The wrist joints of our robot arm each have a plastic cap that comes off for work on the electronics. Your part seals the seam against fine dust and splashes, to IP54. Three per arm, 120 a year.

The housing is a tube, 78 mm outside with a 4 mm wall, cut off at 18° from square; that slanted rim is the datum. At one spot the pocket of the brake's solenoid opens through the rim, and cuts 2 mm into the wall from inside over a length of about 9 mm. The parts that spin near the rim reach no further than 25 mm from the tube's axis. The cap's rim runs parallel to the housing's, is 2 mm wide, and stands 0.5 mm further out all round. Three screws pull the cap down on metal posts, which fix the gap between the rims at 1.6 mm whatever the torque. The cap is printed, so its rim is a little rough and won't stand much force.

The seal should stay on the housing when the cap comes off, and nothing may hang into the joint, where parts spin.

The two rims are flat and parallel, so a flat ring is enough, and it can be die cut from sheet without a mould.

A round tube cut at 18° shows an oval rim, so the ring is 82 × 78 mm outside, flush with the housing. It is 3.5 mm wide at its narrowest. That stops 0.5 mm short of the wall's inner edge, except at the solenoid's pocket, where the ring juts 1.5 mm over the hole for about 8 mm. So short a lip of 2 mm rubber doesn't sag, and it stays 10 mm clear of anything that spins. The cap's rim still bears on about 1.5 mm of the ring all the way round, and the pocket ends 0.5 mm inside that strip, so the housing backs all of it.

The sheet is 2 mm thick. In the fixed gap of 1.6 mm it is squeezed by a fifth: enough to fill the rough printed rim, while the force on the cap stays small. The posts, and not the fitter, set this squeeze.

EPDM keeps its spring through long compression and isn't troubled by water. The ring is glued to the housing, so it stays there when the cap comes off.

CAD program (FreeCAD, mm):

```python
"""Small gasket."""

import math
import FreeCAD as App
import Part
from FreeCAD import Vector

SEAM_SLOPE = 18
GASKET_T = 2
SMALL_D = 78
SMALL_WALL = 4


def seam_oval(d, inset):
    r = d / 2 - inset
    oval = Part.Ellipse(Vector(0, 0, 0), r / math.cos(math.radians(SEAM_SLOPE)), r)
    return Part.Face(Part.Wire(oval.toShape()))


outer = seam_oval(SMALL_D, 0).extrude(Vector(0, 0, GASKET_T))
inner = seam_oval(SMALL_D, SMALL_WALL - 0.5).extrude(Vector(0, 0, GASKET_T))
gasket = outer.cut(inner)

result = gasket
Part.show(result)
```
